Operators lift a rack of microplates by a hinged bail on its top. Between lifts it folds forward, off the rack's mouth. Datum: the pivot axis, x forward, in mm.

- Load: rack 27 N and 30 plates of 0.3 kg, together 115 N, from a hand 80 wide. Usual plates make it 56 N.
- The lugs' outer faces are 146 apart. Outside each is a pivot 6 across and 4 long, which also holds a spring washer that works at 0.9 to 1.0.
- Each side has an ear from x 9.5 to 17.5, reaching 77 from the middle. Its top is 6.5 below the axis, and it is 3 thick. The bail rests on it when folded and must stop against its rear edge when upright.
- Folded, it keeps clear of the mouth, which ends at x 32.
- Upright, it stays below 64, under carried plates.
- 900 a year.

A strip bent into a U does this job, so I laser-cut it from 3.04 mm 5052-H32 sheet and roll two corners of 25 mm inside radius. No tool of its own is needed.

The thickness follows from the pivot: 4 mm less 3.04 leaves 0.96 mm for the spring washer, whose friction keeps the bail where it is left.

The strip is 13 mm wide, so its lower edge lies 6.5 mm under the axis and rests on the ears when folded. Behind the pivot each leg has a toe that reaches 3 mm lower. With the bail upright, the toe's face stands 9.5 mm in front of the axis and meets the ear. The bail is 58 mm long, which clears the mouth when folded and the carried plates when upright.

The crossbar is the weak place. With 115 N over an 80 mm hand, 57.5 x 55.5 = 3,190 N mm on 13 x 3.04² / 6 = 20 mm³ gives 160 MPa. That is close to the alloy's yield and must be tested. Usual plates give about 78 MPa.

The model, in CadQuery:

```python
"""Bail."""

import cadquery as cq

THICK = 3.04
TOP_T = THICK
LUG_Y = 73
BAIL_L = 58
BAIL_W = 13
BAIL_R = 25
BAIL_TOE = 9.5
PIVOT_D, PIVOT_L = 6, 4  # the screw's shoulder sets the wave washer's squeeze
WAVE_T = PIVOT_L - TOP_T

y = LUG_Y + WAVE_T
heel, top = -BAIL_TOE - 1, BAIL_W / 2

# the side's outline, as wide as the bail, with its front corners rounded
bail = (
    cq.Workplane("XZ")
    .moveTo(heel, top - 8)
    .lineTo(heel, -BAIL_TOE)
    .lineTo(heel + 6, -BAIL_TOE)
    .lineTo(heel + 9, -top)
    .lineTo(BAIL_L, -top)
    .lineTo(BAIL_L, top)
    .lineTo(heel + 8, top)
    .tangentArcPoint((heel, top - 8), relative=False)
    .close()
    .extrude(y + TOP_T, both=True)
    .edges("|Z and >X")
    .fillet(BAIL_R + TOP_T)
)

# the room between the arms
inside = (
    cq.Workplane("XY", origin=(-BAIL_W, 0, 0))
    .box(BAIL_L - TOP_T + BAIL_W, 2 * y, 2 * BAIL_W, centered=(False, True, True))
    .edges("|Z and >X")
    .fillet(BAIL_R)
)

pivot = cq.Workplane("XZ").circle((PIVOT_D + 0.3) / 2).extrude(2 * LUG_Y, both=True)

result = bail.cut(inside).cut(pivot)
```
